A stepper motor drives a detachable pump rotor through a sliding plastic insert. Needed: the piece that sits on the motor shaft and drives that insert. Distances run forward from the motor's mounting face.

1. The shaft is 8 mm across and ends at 21 mm; its last 15 mm have a flat 0.5 mm deep.
2. The insert has a tongue 3.95 mm wide and 16 mm long across the axis, with its end at 21.7 mm. The tongue must slide sideways to take up misalignment. Ahead of it the insert widens at 25.7 mm, which this piece must not touch.
3. Peak torque is 1.3 N m, in both directions, with little backlash.
4. It turns inside a 36 mm bore, and the motor's collar stands 1.6 mm out from the face.
5. It must come off the shaft again for service.

Yearly need: 2,000.

The torque has to pass from a flatted shaft to a sliding tongue, so a short sleeve with a slot across its end is enough. I turn it from 303 bar, which machines freely, 16 mm across to match the tongue and 18 mm long. The 8 mm bore is reamed right through, and the slot is then milled square to it.

The slot is 4 mm wide, which leaves the tongue 0.05 mm of play, and 4 mm deep. The tongue bears on 4 mm of wall at each side, at a mean radius of 6 mm: 1300 / (2 × 6) = 108 N on about 15 mm², or 7 MPa, which is light for a plastic.

An M4 set screw, 6 mm from the motor end, presses on the shaft's flat. The 4 mm wall gives it more than five turns of thread. Loosening it frees the coupler.

The part in OpenSCAD (millimetres):

```openscad
// Coupler. z runs forward, with the motor's mounting face at z = -23.5:
// the coupler sits from 7.5 to 25.5 mm ahead of that face.

$fn = 96;

eps = 0.01;

TANG = 4;
COUPLER_D = 16;
COUPLER_Z = [-16, 2];
COUPLER_BORE = 8;
COUPLER_SLOT = [TANG, 4];  // width, depth
SET_Z = -10;
SET_D = 4;
CHAMFER = 0.5;

// Round bar along z, chamfered at both ends.
module bar(d, start, end, c) {
    r = d / 2;
    rotate_extrude()
        polygon([
            [0, start], [r - c, start], [r, start + c],
            [r, end - c], [r - c, end], [0, end]
        ]);
}

module coupler() {
    start = COUPLER_Z[0];
    end = COUPLER_Z[1];

    difference() {
        bar(COUPLER_D, start, end, CHAMFER);

        // bore
        translate([0, 0, start - eps])
            cylinder(d = COUPLER_BORE, h = end - start + 2 * eps);

        // slot for the insert's tongue
        translate([-COUPLER_SLOT[0] / 2, -COUPLER_D / 2 - eps, end - COUPLER_SLOT[1]])
            cube([COUPLER_SLOT[0], COUPLER_D + 2 * eps, COUPLER_SLOT[1] + eps]);

        // set screw hole, through the +y wall only
        translate([0, 0, SET_Z])
            rotate([-90, 0, 0])
                cylinder(d = SET_D, h = COUPLER_D);
    }
}

coupler();
```
